Please design the ballast for a floor lamp's round base. It must bring at least 4 kg and carry the pole's clamping.

Heights count from its underside, where a felt disc of 252 is glued on. A sheet cover sits over it: 258.4 inside, ceiling at 25.2, inside corner radius about 3. The pole stands on the cover's centre. A hollow M10 screw, 25 long under the head, comes from below through a 40 mm washer and a lock washer (3.7 together), your part and the 0.8 cover, and needs at least 10 mm of thread in the pole's foot. Its head is 4 high and must stay above the felt.

The mains cord, 6.5 x 3.7, enters at one side, 10 up, through a strain relief 12 wide and 10 high that reaches in to 121 from the axis. It then runs to the screw. Dry rooms; 20,000 a year.

The space under the cover is only 25.2 high, and the screw head and cord need part of it. I make an inverted dish: a 7.5 plate at the top and an 18 wide rim down to the felt. That is about 611 cm³, or 4.4 kg in grey iron. Concrete in the same shape would weigh under 1.5 kg.

The plate leaves 13 mm of screw in the pole's foot. Below it are 17.7 mm, of which washers and head take 7.7, so the cord has 10 to turn into the screw.

Sand casting suits a thick, plain shape. The outside is 254 at most, 2.2 clear of the cover all round, and leans in by 0.6 toward the underside for draft; the rim's inner wall leans too. One channel through the rim, about 20 wide at its roof and 22 at its mouth, clears the strain relief and draws with the mould. The top edge has a 3 mm radius to follow the cover's corner. Only the 10.5 centre hole is drilled. It gets black paint.

The model, in CadQuery:

```python
"""Weight."""

import math

import cadquery as cq

LAMP_CLEAR = 10.5
SHEET = 0.8
BASE_TOP = 28
FELT_T = 2
WEIGHT_D, WEIGHT_PLATE, WEIGHT_RIM = 254, 7.5, 18
WEIGHT_H = BASE_TOP - SHEET - FELT_T
WEIGHT_PARTING = WEIGHT_H - WEIGHT_PLATE + 2
CHANNEL_W = 20


r, under = WEIGHT_D / 2, WEIGHT_H - WEIGHT_PLATE
weight = (
    cq.Workplane("XZ")
    .polyline([
        (0, WEIGHT_H),
        (r - 0.2, WEIGHT_H),
        (r, WEIGHT_PARTING),
        (r - 0.6, 0),
        (r - WEIGHT_RIM, 0),
        (r - WEIGHT_RIM - 1, under),
        (0, under),
    ])
    .close()
    .revolve(360, (0, 0), (0, 1))
    .edges(cq.selectors.RadiusNthSelector(0))
    .fillet(4)
    .faces(">Z")
    .edges()
    .fillet(3)
)

channel_h = under - 0.5
foot = CHANNEL_W / 2 + 1
top = foot - channel_h / math.tan(math.radians(86))
channel = (
    cq.Workplane("YZ")
    .polyline([(-foot, 0), (foot, 0), (top, channel_h), (-top, channel_h)])
    .close()
    .extrude(r)
    .faces(">Z")
    .edges("|X")
    .fillet(3)
)

result = (
    weight.cut(channel)
    .faces(">Z")
    .workplane(origin=(0, 0, 0))
    .hole(LAMP_CLEAR)
)
```
